Between the two centre rails of a small planting robot, something has to hold the tube that guides seed into the furrow. The same part should tie the rails together ahead of the front cross tube.

Take the front face of that cross tube as datum, at the level of its top.
- The rails' inner faces are 60 mm apart. Rails and tube are mild steel.
- The seed tube has a flat arm, 28 mm wide and 5 mm thick, lying at datum height. It reaches back to 22 mm ahead of the datum.
- Two M4 × 10 screws hold the arm from above, 16 mm apart and 28 mm ahead of the datum.
- The furrow tool's arm swings up beneath: stay within 12 mm of datum height.
- The load is a few newtons of seed tube, with shaking.

Quantity: one a year.

With so little load, the joints settle the shape. A plain rectangle of 4 mm S235, laser-cut to 60 × 38 mm, fills the space between the rails and butts against the cross tube. It can be welded along three edges, which ties the rails and stops them spreading.

The top lies level with the tube's top, so the seed tube's arm rests flat on it. The plate reaches 38 mm forward, 10 mm past the screws, and supports the arm over 16 mm of its length. At 4 mm thick it uses a third of the room below.

The two M4 threads are tapped directly in the plate, since a nut underneath would be hard to reach above the swinging arm. They are drilled and tapped after welding.

The model, in CadQuery:

```python
"""Bridge. Ties the rails together and carries the seed tube.

The cross tube's front face, the datum, lies at y = 100, and ahead is toward -y. Datum height is the plate's top, z = 4.
"""

import cadquery as cq

PLATE_T = 4
TUBE = 20
FRONT_Y = 110
RAIL_X = 30
BRIDGE_FRONT = 62
SEED_SCREW = (8, 72)
SIDES = (-1, 1)

SEED_SCREWS = [(s * SEED_SCREW[0], SEED_SCREW[1]) for s in SIDES]

result = (
    cq.Workplane("XY")
    .moveTo(-RAIL_X, BRIDGE_FRONT)
    .lineTo(RAIL_X, BRIDGE_FRONT)
    .lineTo(RAIL_X, FRONT_Y - TUBE / 2)
    .lineTo(-RAIL_X, FRONT_Y - TUBE / 2)
    .close()
    .extrude(PLATE_T)
    .cut(cq.Workplane("XY").pushPoints(SEED_SCREWS).circle(4 / 2).extrude(PLATE_T))
)
```
